Please close the rear of a servo's core with a part that also steadies the motor and carries the control board. Datum: centre of the motor case's rear face; x toward the output shaft, y up, distances rearward.

- Motor case: 42.6 x 20.1, corners R4.1, with a round bay Ø16 at x 10, open to the rear.
- Motor: Ø17 at x −9.95, reaching to 7.5.
- Turning magnet carrier: Ø8 at x 10, passing right through.
- Board: front face at 9.0, held by M2 screws that enter 3.8 mm at (−1, −7) and (8, 7).
- Screws from the rear, heads to bear at 2.5: M2 at (17.6, −7.8) and (−17.6, 7.8); M2.5 at (18.5, 7.2) and (−18.5, −7.2).

The M2.5 pair holds the motor case against a rearward push of 380 N at x 10. The outer case leaves 43 x 20.5. Dry air; 600 a year.

The plate is 2.5 thick, as the screw lengths ask, with the motor case's outline. It lies flat on that case, so the 380 N passes straight through under two heads. The one nearer the push takes about 280 N. Tightening adds up to about 1 kN for a stainless M2.5, and must exceed the 280 N to keep the joint shut. Both together, 1.28 kN on the 8.4 mm² that the edge chamfer leaves under the head, make 150 MPa. 6061-T6 yields at about 275 MPa, so it holds.

A pilot, Ø15.85 x 1.5, enters the Ø16 bay and centres the plate while the screws go in. Through it a Ø10 window clears the turning carrier by 1 mm. A 17.2 hole steadies the motor's rear end with 0.1 all round, and leaves 1.45 mm of plate above and below.

Two posts, Ø4.4, rise to the board's face at 9.0. They are milled in one piece with the plate, which saves loose spacers, and are tapped M2 x 4.5 for screws that enter 3.8. Both stand clear of the motor hole and the window. The rear edge is chamfered by 0.4 to lead into the outer case.

The part in build123d (millimetres):

```python
"""Core end plate. Rear section of the core: it steadies the motor and carries the board; z = 0 lies on the motor case, and the rear is toward -z."""

import math
from build123d import *

OUTPUT_X = 10
LEAD_IN = 0.3
PITCH = {2: 0.4, 2.5: 0.45, 3: 0.5, 4: 0.7}
CLEARANCE = {2: 2.4, 2.5: 2.9, 3: 3.4}
DRILL_POINT = 140
MOUTH = 0.1
MOTOR_PINION, FIRST_WHEEL = (0.3, 9, 0.35, 0.02), (0.3, 49, -0.35, 0.02)
THIRD_PINION, OUTPUT_WHEEL = (0.5, 12, 0.4, 0.01), (0.5, 33, -0.4, 0.01)


def centres(pinion, wheel):
    return pinion[0] * (pinion[1] + wheel[1]) / 2


MIDDLE_X = OUTPUT_X - centres(THIRD_PINION, OUTPUT_WHEEL)
MOTOR_X = MIDDLE_X - centres(MOTOR_PINION, FIRST_WHEEL)
MOTOR_CASE_END = 57.5
CORE, CORE_RADIUS = (42.6, 20.1), 4.1
CORE_SCREWS = [(i * 17.6, -i * 7.8) for i in (-1, 1)]
FLOOR_SCREWS = [(i * 18.5, i * 7.2) for i in (-1, 1)]
MOTOR_BAY_D = 17.2
SENSOR_BAY_D = 16
PLATE_THICKNESS, PLATE_PILOT, PLATE_PLAY, PLATE_WINDOW, PLATE_LEAD_IN, POST_D, POST_THREAD = 2.5, 1.5, 0.15, 10, 0.4, 4.4, 4.5
BOARD_AT = 66.5
BOARD_SCREWS = [(-1, -7), (8, 7)]
UP = (Align.CENTER, Align.CENTER, Align.MIN)
DOWN = (Align.CENTER, Align.CENTER, Align.MAX)


def half_section(*points):
    """The half section of a round piece, from (diameter, z) corners."""
    with BuildSketch(Plane.XZ) as section:
        with BuildLine():
            Polyline(*[(d / 2, z) for d, z in points], close=True)
        make_face()
    return section.sketch


def point_length(d):
    return d / 2 / math.tan(math.radians(DRILL_POINT / 2))


def drilled_depth(size, depth):
    """Depth of a tap drill's full diameter under a blind thread."""
    return depth + 1.6 * PITCH[size]


def tapped(size, depth):
    """The room of a blind tapped hole, down from z = 0."""
    core, drilled = size - PITCH[size], drilled_depth(size, depth)
    with BuildPart() as hole:
        revolve(half_section((0, 0), (size + 2 * MOUTH, 0), (size, -MOUTH), (size, -depth), (core, -depth), (core, -drilled), (0, -drilled - point_length(core))), Axis.Z)
    return hole.part


def facing_back(z):
    """A face at z that looks toward the rear; its Y is the piece's -Y."""
    return Plane((0, 0, z), x_dir=(1, 0, 0), z_dir=(0, 0, -1))


def flipped(points):
    return [(x, -y) for x, y in points]


with BuildPart() as plate:
    with BuildSketch():
        RectangleRounded(*CORE, CORE_RADIUS)
    extrude(amount=-PLATE_THICKNESS)
    chamfer(plate.edges().group_by(Axis.Z)[0], PLATE_LEAD_IN)
    with Locations((OUTPUT_X, 0)):
        Cylinder((SENSOR_BAY_D - PLATE_PLAY) / 2, PLATE_PILOT, align=UP)
    chamfer(plate.edges().group_by(Axis.Z)[-1], LEAD_IN)
    with Locations(*BOARD_SCREWS):
        Cylinder(POST_D / 2, BOARD_AT - MOTOR_CASE_END, align=DOWN)
    with Locations((MOTOR_X, 0)):
        Hole(MOTOR_BAY_D / 2)
    with Locations((OUTPUT_X, 0)):
        Hole(PLATE_WINDOW / 2)
    for screws, size in ((CORE_SCREWS, 2), (FLOOR_SCREWS, 2.5)):
        with Locations(*screws):
            Hole(CLEARANCE[size] / 2)
    with Locations(facing_back(MOTOR_CASE_END - BOARD_AT)), Locations(*flipped(BOARD_SCREWS)):
        add(tapped(2, POST_THREAD), mode=Mode.SUBTRACT)

result = plate.part
```
